This plate ties together the inner ends of six servos under a walking robot's body and lets a battery box pass through its middle; 5 are needed a year. From the body's axis, the servos lie at 30, 90, 150 degrees and so on. Each has two M2.5 threads 63.2 mm out and 11 mm either side of its centre line, and a raised face 28 mm wide that starts at 66.5 mm. Six M3 spacers, 8 mm across, stand at 55 mm, at 0, 60, 120 degrees and so on. The box measures 94.6 x 58 mm with 6 mm corners and hangs from two M3 thumb screws at (0, ±44). Its lead, 7.6 mm wide, leaves the long side at x = 37. The lead's plug hangs above the plate, 75 mm out at 60 degrees and 16 mm wide, and must be shielded from below. A stumble pulls one servo's pair of screws outward with about 420 N.

The load lies in the plane of the plate, so a flat sheet does the job: 2.5 mm aluminium 6061, laser-cut. Each screw takes 210 N, which on 2.5 x 2.5 mm of hole wall is 34 MPa.

The body is a disc of 61 mm radius. Six tabs reach out to 66.3 mm under the servos' tails and stop 0.2 mm short of the raised faces. That leaves 1.75 mm outside each screw hole, and tearing it out would mean shearing 2 x 1.75 x 2.5 mm at 24 MPa, which is low for this alloy.

The bay is 95.6 x 59 mm, 0.5 mm clear of the box all round. A 9 mm notch beside it lets the lead come down with the box. At 60 degrees a tongue 40 mm wide runs out to 86 mm, past the plug on every side. The thumb screws' holes are 4.25 mm, +0.08/-0, for clinch nuts, because 2.5 mm of aluminium would soon lose an M3 thread that is undone at every pack change. An M3 clinch nut's shank measures up to 4.22 mm, so a 4.2 mm hole could be 0.02 mm too small to take it.

The part in build123d (millimetres):

```python
"""Lower plate."""

from build123d import *

LEG_BEARINGS = [-90 + 60 * k for k in range(6)]  # one servo at the root of each leg
WEDGE_BEARINGS = [b + 30 for b in LEG_BEARINGS]  # between the legs
HIP_R = 108.5
CLEAR = {2.5: 2.7, 3: 3.4, 5: 5.5}  # clearance holes
FLANGE_ROW = 17.3
FLANGE_PITCH = 22
TAIL_ROW = 45.3
SIDE_HOLES = [4 - FLANGE_PITCH * k for k in range(3)]
FLANGE_HOLES = [(x, s * FLANGE_ROW) for x in SIDE_HOLES for s in (1, -1)] + [(-TAIL_ROW, s * FLANGE_PITCH / 2) for s in (1, -1)]
CROWN_L = 42
PLATE_T = 2.5
PLATE_PLAY = 0.2
LOWER_PLATE_R = 61
LOWER_HOLES = FLANGE_HOLES[6:]
SPACER_R = 55
BELLY = (94.6, 58)
BELLY_CORNER = 6
THUMB_SCREWS = [(0, 44), (0, -44)]
CLINCH_HOLE = 4.25  # +0.08/-0, for an M3 clinch nut
PACK_LEAD_X = 37
LEAD_NOTCH_W = 9
LEAD_NOTCH_DEEP = 8.5
INLET_BEARING = 60
GUARD_R, GUARD_W = 86, 40  # the lower plate's tongue under the pack's plug and lead
BAY = [v + 1 for v in BELLY]

with BuildPart() as plate:
    with BuildSketch():
        Circle(LOWER_PLATE_R)
        with PolarLocations(0, 3, LEG_BEARINGS[0]):  # a tab under each servo's tail
            RectangleRounded(2 * (HIP_R - CROWN_L - PLATE_PLAY), FLANGE_PITCH + 9, 2)
        with Locations(Rot(0, 0, INLET_BEARING)):  # and the guard under the pack's plug
            RectangleRounded(GUARD_R, GUARD_W, 6, align=(Align.MIN, Align.CENTER))
        with Locations((PACK_LEAD_X, BAY[1] / 2)):  # the lead's way out when the box is drawn
            RectangleRounded(LEAD_NOTCH_W, 2 * LEAD_NOTCH_DEEP, 3, mode=Mode.SUBTRACT)
        with Locations(*THUMB_SCREWS):
            Circle(CLINCH_HOLE / 2, mode=Mode.SUBTRACT)
        RectangleRounded(*BAY, BELLY_CORNER + 0.5, mode=Mode.SUBTRACT)
        with PolarLocations(SPACER_R, 6, WEDGE_BEARINGS[0]):
            Circle(CLEAR[3] / 2, mode=Mode.SUBTRACT)
        with PolarLocations(HIP_R, 6, LEG_BEARINGS[0]), Locations(*LOWER_HOLES):
            Circle(CLEAR[2.5] / 2, mode=Mode.SUBTRACT)
    extrude(amount=PLATE_T)

result = plate.part
```
